When a robot's vertical shaft rises, the 45 mm collar on it closes on the oiled 35 mm nut above, and a soft guard is needed round that pinch point, 400 a year. Taking the nut's lower end as zero, the collar's top stands at -34 mm with the shaft fully up, overruns by 2 mm to a stop and in a crash by some 6 mm more, and descends 200 mm in work; a 25 mm sleeve on the shaft fills part of the gap. An oil groove in the nut at +26 mm must stay free, and nut and shaft always turn together.

A boot that followed the stroke would have to fold from 234 mm into 34, and there is no room for that. This one stays on the nut and guards the last part of the closing gap; with the shaft down the gap is open, but the collar then meets soft rubber first.

It is 49 mm high. The upper neck has a 34.2 mm bore, stretched by 2% over the nut, and ends at +15 mm, below the oil groove. The 47 mm cuff just reaches the collar's top. Between them, two folds of 66 mm with walls of about 1.5 mm give way when the collar overruns. The waist's 27 mm bore clears the sleeve by 1 mm all round. As nut and shaft turn together, it is never twisted.

Nitrile rubber withstands the oil. It is pressed round a mandrel and stretched off it, so the folds may be undercut.

CAD program (build123d, mm):

```python
"""Bellows. Zero is the cuff's lower edge, 34 mm below the nut's lower end. BELLOWS.z is its height in the robot and isn't used here."""

import math
from types import SimpleNamespace as Sizes
from build123d import *

BELLOWS = Sizes(z=116, wall=1.5, cuff_d=47, cuff_h=10.5, fold_d=66, folds=(15, 32.5), waist_d=30, waist=25.5, neck_d=38, grip_d=34.2, neck_z=39.5, h=49)


def outline(points, plane=Plane.XY, grow=0):
    """A closed sketch through (x, y) or (x, y, corner radius)."""
    with BuildSketch() as sketch:
        with BuildLine():
            Polyline(*[p[:2] for p in points], close=True)
        make_face()
        for p in points:
            if len(p) > 2 and p[2]:
                fillet(sketch.vertices().sort_by_distance((*p[:2], 0))[0], p[2])
        if grow:
            offset(amount=grow, kind=Kind.INTERSECTION)
    return plane * sketch.sketch


def chamfered(points):
    """The corners of a half section (r, z) or (r, z, chamfer), with each chamfer drawn out."""
    drawn = []
    for before, p, after in zip(points[-1:] + points[:-1], points, points[1:] + points[:1]):
        if len(p) == 2:
            drawn.append(p)
        else:
            drawn += [tuple(p[i] + (q[i] - p[i]) * p[2] / math.dist(p[:2], q[:2]) for i in (0, 1)) for q in (before, after)]
    return drawn


def half_section(points):
    return outline(chamfered(points), Plane.XZ)


def turned(points):
    with BuildPart() as piece:
        revolve(half_section(points), Axis.Z)
    return piece.part


def bellows_lines():
    """Outside and inside of the bellows, from the cuff up. Its two folds can't follow the stroke: it is a guard over the pinch between collar and spline nut, and stays on the nut."""
    b, (low, high) = BELLOWS, BELLOWS.folds
    cuff, fold, waist, neck, grip = b.cuff_d / 2, b.fold_d / 2, b.waist_d / 2, b.neck_d / 2, b.grip_d / 2
    outside = [(cuff, 0), (cuff, b.cuff_h), (fold, low - 0.5), (fold, low + 0.5), (waist, b.waist - 0.5), (waist, b.waist + 0.5), (fold, high - 0.5), (fold, high + 0.5), (neck, b.neck_z), (neck, b.h)]
    inside = [(cuff - 2.5, 0), (cuff - 2.5, b.cuff_h + 0.5), (fold - 2 * b.wall, low), (waist - b.wall, b.waist - b.wall), (waist - b.wall, b.waist + b.wall), (fold - 2 * b.wall, high), (grip, b.neck_z - 1), (grip, b.h)]
    return outside, inside


outside, inside = bellows_lines()

result = turned(outside + inside[::-1])
```
